- Pull-out case for a power unit's controller, swapped by hand from the front.
- Datum: x from the bay's middle, y back from the tray's front, z from its underside.
- Bay: 106 x 41.5 mm clear, stop at y 272. The left wall has a latch window at y 16 to 24, z 15 to 27.
- Plastic latch arm inside the tray's left wall: screws from outside at y 49 and 59, z 20.75; its barb goes out to the window, its 10 mm high thumb piece out in front.
- Board: underside at z 10, M3 fixings at x -33 and 43, y 27, 140, 250. A 52 mm tongue, centred at x -6, leaves at the back.
- Guide pin, 4 mm, at x 33, z 11. Rectifier bays have theirs at z 31; the tray must not enter those, nor go in upside down.
- Front: display 48 x 10 at x -6, z 30, with M3 fixings at x -36 and 24; four keys, three lamps and an RJ45 jack below.
- 3,000 a year.

The bay leaves little play, so the tray is 105 x 40.8 mm outside and nothing may stand proud of it. Screws and rivets in its sides are countersunk.

It is one piece of 1 mm galvanised steel, turret-punched and bent. Sides and front fold up from the floor, and two returns behind the front are riveted to the sides. The front's top edge turns forward into a 14 mm pull tab. The tab's two front corners are rounded to 5 mm and its edge is deburred, because square corners in 1 mm sheet can cut the hand that pulls the tray.

The back is folded in from the floor and the sides, so rounded bends lead the tray into its bay. One rear tab has a 4.8 mm hole for the guide pin. In a rectifier bay the higher pin hits that same tab; upside down in its own bay, the pin hits the tab on the other side. Between them the board's tongue passes. Upside down in a rectifier bay, though, the pin comes at z 9.8 of the tray, so that other tab runs on down to z 6.5. If it ended above the tongue, at z 16.6, it would miss the 4 mm pin by 4.8 mm, and only a corner of the tongue would stop the tray. Its lower part ends at x -32.5, 0.5 mm short of the tongue and 0.5 mm past the pin's middle. The tongue stands 9 mm out of the back, so the pin still meets its corner first and can chip it; if the tray is forced past that, the tab stops it 5 mm before the tongue reaches the socket.

Openings at the left let the latch's barb and thumb piece through. The board stands on six pressed-in standoffs, the display on two in the front.

The part in CadQuery (millimetres):

```python
"""Controller tray; front face at y = 0"""

import math

import cadquery as cq

T = 1                                       # sheet
BEND = 2 * T                                # outside radius of every bend in it
FLOORS = [1, 43.5, 86, 131.5]               # top faces of base and decks
MODULE_W = 105
MODULE_H = 40.8
MODULE_L = 272
MODULE_Y = -8
BAY_H = FLOORS[1] - FLOORS[0] - T
LEAD_IN = 2
LATCH_Y = 8
LATCH_L = 6
CATCH = LATCH_Y - MODULE_Y + 0.8
LATCH_SCREWS = (49, 59)
PIN_X = 33
PIN_D = 4
SOCKET_UP = 0.3                             # a socket stands over its card by half of what the module can rise
PCB_T = 1.6
TRAY_BOARD_Z = 10
SIGNAL_Z = TRAY_BOARD_Z + PCB_T / 2 + SOCKET_UP     # lower than a rectifier's card, so a wrong module meets the guide pin
TRAY_RIVET, TRAY_RIVET_HOLE, TRAY_RIVET_HEAD = (9, 33), 2.5, 5      # ties a tray's front to its sides; ISO 15978, 2.4
TRAY_POSTS = [(x, y) for x in (-33, 43) for y in (27, 140, 250)]
LAMP_X, KEY_X, PORT_X = (-34, -28, -22), (-12, -1, 10, 21), 37
DISPLAY_AT = (-6, 30)
DISPLAY_POSTS = (-36, 24)
SINK_D, SINK_HOLE = 4.4, 3                  # for ST2.2 screws, ISO 7050
CLINCH = {3: (4.2, 6.3, 1.5), 4: (5.4, 7.9, 2), 5: (6.4, 8.7, 2), 6: (8.7, 11, 4), 8: (10.5, 12.7, 5.5)}   # hole, body, height
X, Y, Z = cq.Vector(1, 0, 0), cq.Vector(0, 1, 0), cq.Vector(0, 0, 1)


def flange(corner, out, turn, width, height, t=T, punched=None, d=0):
    """A bend of radius t with its leg; corner is where the two outer faces meet."""
    c = math.sqrt(0.5)
    leg = (
        cq.Workplane(cq.Plane(corner, out, out.cross(turn)))
        .moveTo(-2 * t, t)
        .lineTo(-2 * t, 0)
        .threePointArc((-2 * t + 2 * t * c, 2 * t - 2 * t * c), (0, 2 * t))
        .lineTo(0, height)
        .lineTo(-t, height)
        .lineTo(-t, 2 * t)
        .threePointArc((-2 * t + t * c, 2 * t - t * c), (-2 * t, t))
        .close()
        .extrude(width / 2, both=True)
    )
    if punched:
        leg = leg.cut(cq.Workplane(cq.Plane(punched, turn, -out)).circle(d / 2).extrude(t))
    return leg


half, mid, top = MODULE_W / 2, BAY_H / 2, TRAY_BOARD_Z + PCB_T
edge = half - T - 0.1 - BEND

tray = (
    cq.Workplane("XY")
    .moveTo(0, MODULE_L / 2)
    .rect(MODULE_W - 2 * BEND, MODULE_L - 2 * BEND)
    .pushPoints(TRAY_POSTS)
    .circle(CLINCH[3][0] / 2)
    .extrude(T)
)
for s in (-1, 1):
    tray = tray.union(flange((s * half, (MODULE_L + T) / 2, 0), X * s, Z, MODULE_L - 2 * BEND - T, MODULE_H))
tray = tray.edges("|X").edges(">Z").edges(">Y").chamfer(LEAD_IN)

# The back is folded in from floor and sides, so that its bends lead the tray in. One tab takes the guide pin; upside down, the other meets it.
tray = tray.union(flange((0, MODULE_L, 0), Y, Z, 2 * (half - BEND - T), 6))
# The other runs on down beside the board's tongue, to meet the pin of a rectifier bay when upside down there.
for s, low, reach in ((-1, top + 5, PIN_X - 2), (-1, 6.5, PIN_X - 0.5), (1, 6.5, PIN_X - 7)):
    tray = tray.union(flange((s * half, MODULE_L, (low + MODULE_H - LEAD_IN) / 2), Y, X * -s, MODULE_H - LEAD_IN - low, half - reach, T,
                             (PIN_X, MODULE_L, SIGNAL_Z - SOCKET_UP), PIN_D + 0.8))

tray = tray.union(flange((0, 0, 0), -Y, Z, 2 * edge, MODULE_H - BEND))
tray = tray.union(flange((0, T, MODULE_H), Z, -Y, 2 * edge, 15))     # pull tab
tray = tray.edges("|Z").edges("<Y").fillet(5)                       # its corners, for the hand; deburr its edge too
for s in (-1, 1):
    tray = tray.union(flange((s * (edge + BEND), 0, TRAY_RIVET[1]), X * s, Y, 9, TRAY_RIVET[0] + 5, T,
                             (s * (edge + BEND), *TRAY_RIVET), TRAY_RIVET_HOLE))

tray = (
    tray.copyWorkplane(cq.Workplane("XZ"))
    .moveTo(-half + (BEND + 9) / 2, mid)
    .rect(9 - BEND, 12)                     # the latch's thumb piece passes here
    .pushPoints([DISPLAY_AT])
    .rect(48, 10)
    .pushPoints([(x, DISPLAY_AT[1]) for x in DISPLAY_POSTS] + [(x, top + 6) for x in LAMP_X])
    .circle(CLINCH[3][0] / 2)
    .pushPoints([(x, top + 3) for x in KEY_X])
    .rect(8, 7)
    .moveTo(PORT_X, top + 6.75)
    .rect(16.4, 14.5)
    .cutBlind(-T)
)
tray = tray.cut(
    cq.Workplane("XY")
    .box(T, LATCH_L + 3, 12)
    .translate((-half + T / 2, CATCH + (LATCH_L + 1) / 2, mid))
)

tray = (
    tray.copyWorkplane(cq.Workplane("ZY", origin=(-half, 0, 0)))
    .pushPoints([(mid, y) for y in LATCH_SCREWS])
    .cskHole(SINK_HOLE, SINK_D, 90, depth=T)
)
for plane, s, at in (("ZY", -1, TRAY_RIVET[::-1]), ("YZ", 1, TRAY_RIVET)):
    tray = (
        tray.copyWorkplane(cq.Workplane(plane, origin=(s * half, 0, 0)))
        .pushPoints([at])
        .cskHole(TRAY_RIVET_HOLE, TRAY_RIVET_HEAD, 120, depth=T)
    )

result = tray
```
